- Rear wall of a small drawer, in a bay 240 mm wide and 58 mm high.
- It also ends the drawer's way in, by meeting a flat sheet behind the bay.
- Two 8 mm side walls, as high as this piece, join it at its ends. The drawer must stay 0.5 to 1 mm clear of the bay on each side.
- The 4 mm floor panel has its underside 5 mm above the drawer's lower edge and reaches 3.5 mm into this wall.
- Contents weigh up to 20 N, and the drawer may be pushed home briskly.
- Indoors, at 35 to 60% relative humidity; 720 a year.

When the drawer is pushed home, the contents slide against this wall and the wall meets the sheet behind. The side walls should therefore push on it directly and not only through glue. Each end has a rebate 8 mm wide and 8 mm deep, and the side wall bears on the rebate's floor. Behind that, 4 mm of wood remains and covers the side's end.

This sets the thickness at 12 mm. The piece is pine, 238.5 x 56.5 mm, with 0.75 mm of play a side and 1.5 mm above for about 0.6 mm of swelling.

The floor enters a groove 4.2 mm wide and 4 mm deep on the same face as the rebates, so one setting on the router cuts everything. The outer face stays flat to meet the sheet squarely. Varnish keeps the wood clean.

The model, in FreeCAD:

```python
"""Wide back."""

import FreeCAD as App
import Part
from FreeCAD import Vector

FIT = 0.2  # a housing is so much wider than its board
BOARD = 20
THIN_PLY = 4
OPENING = 465
GAP = 1
FACE = OPENING - GAP
DESK_IN = FACE - BOARD
ROW = 58
PARTITION = 10
CUPBOARD, NARROW = 79, 105
WALL_X = CUPBOARD + PARTITION / 2
PARTITION_X = WALL_X + PARTITION + NARROW
WIDE = DESK_IN - PARTITION_X - PARTITION / 2
SMALL_GAP = 0.75
SMALL_H = ROW - 1.5
SMALL_BACK = 12
SMALL_WALL = 8
SMALL_REBATE, SMALL_GROOVE, SMALL_GROOVE_Z = 8, 4, 5
HANDS = (-1, 1)

bay = WIDE
thick = SMALL_BACK

half = bay / 2 - SMALL_GAP
rebates = [
    Part.makeBox(
        SMALL_WALL,
        SMALL_REBATE,
        SMALL_H,
        Vector(s * (half - SMALL_WALL / 2) - SMALL_WALL / 2, thick - SMALL_REBATE, 0),
    )
    for s in HANDS
]
groove = Part.makeBox(
    bay,
    SMALL_GROOVE,
    THIN_PLY + FIT,
    Vector(-bay / 2, thick - SMALL_GROOVE, SMALL_GROOVE_Z - FIT / 2),
)

back = Part.makeBox(2 * half, thick, SMALL_H, Vector(-half, 0, 0))
result = back.cut(rebates + [groove]).removeSplitter()
Part.show(result)
```
